When a welding torch hits something, its holder tips or drops and must push a spring back through this sliding part, which also works a switch. Heights are from the sensor block's face. The part slides in a PTFE-lined bush of 28 mm bore, from height -17 to 13. The holder's underside, 27 mm across, rests on it at height 19 and may press on one edge only. The spring is 24 mm outside, pushes up with 160 N, and stands on a floor at height -25, which also ends the 5 mm stroke. A flexible lead 14 mm thick runs through the middle. The switch's 3 mm round-nosed plunger points at the axis at height -20.3 and must be pushed outward by about 0.3 mm after 0.5 mm of stroke. It must not jam. 400 a year.

Jamming decides the length. Pressed on its edge, 13.5 mm off the axis, a piston in 30 mm of bush would lock only above a friction of 30 / (2 × 13.5) = 1.1, far more than PTFE has. So I make it 39 mm long, from -20 to 19, and it fills the whole bush over the full stroke. It runs at 27.94 mm, with 0.06 mm of play.

It is a cup, turned from C45. The spring goes up inside, in a 24.6 mm bore, and presses on a floor 3 mm thick. That puts a long spring in a short sensor and leaves a wall of 1.7 mm, which steel bears well. The floor has a 19 mm hole, so the lead can move.

The bottom edge is a cone at 30° to the axis. As the piston drops 0.5 mm, the cone moves the plunger 0.5 × tan 30° = 0.29 mm. At the end of the stroke the rim lands on the block's floor.

The model, in CadQuery:

```python
"""Sensor piston."""

import math
import cadquery as cq

HOLDER_TOP = 19
BUSH = (28, 32, 30)
PISTON_TOP = -20
PISTON_CAM = 1
PISTON_FLOOR = 16
PISTON_HOLE = 19
SENSOR_PLAY = 0.06
SPRING_D = 24
CAM_ANGLE = math.radians(30)
EDGE = 0.2

d = BUSH[0] - SENSOR_PLAY
spring_bore = SPRING_D + 0.6

piston = (
    cq.Workplane("XZ")
    .polyline([
        (d / 2 - PISTON_CAM, PISTON_TOP),
        (d / 2, PISTON_TOP + PISTON_CAM / math.tan(CAM_ANGLE)),
        (d / 2, HOLDER_TOP),
        (PISTON_HOLE / 2, HOLDER_TOP),
        (PISTON_HOLE / 2, PISTON_FLOOR),
        (spring_bore / 2, PISTON_FLOOR),
        (spring_bore / 2, PISTON_TOP),
    ])
    .close()
    .revolve(360, (0, 0, 0), (0, 1, 0))
)

# square outer corners are chamfered: both ends of the hole, the outer rim, the mouth of the spring bore
piston = piston.edges(cq.selectors.RadiusNthSelector(0)).chamfer(EDGE)
piston = piston.faces(">Z").edges(cq.selectors.RadiusNthSelector(-1)).chamfer(EDGE)
piston = piston.faces("<Z").edges(cq.selectors.RadiusNthSelector(0)).chamfer(EDGE)

result = piston
```
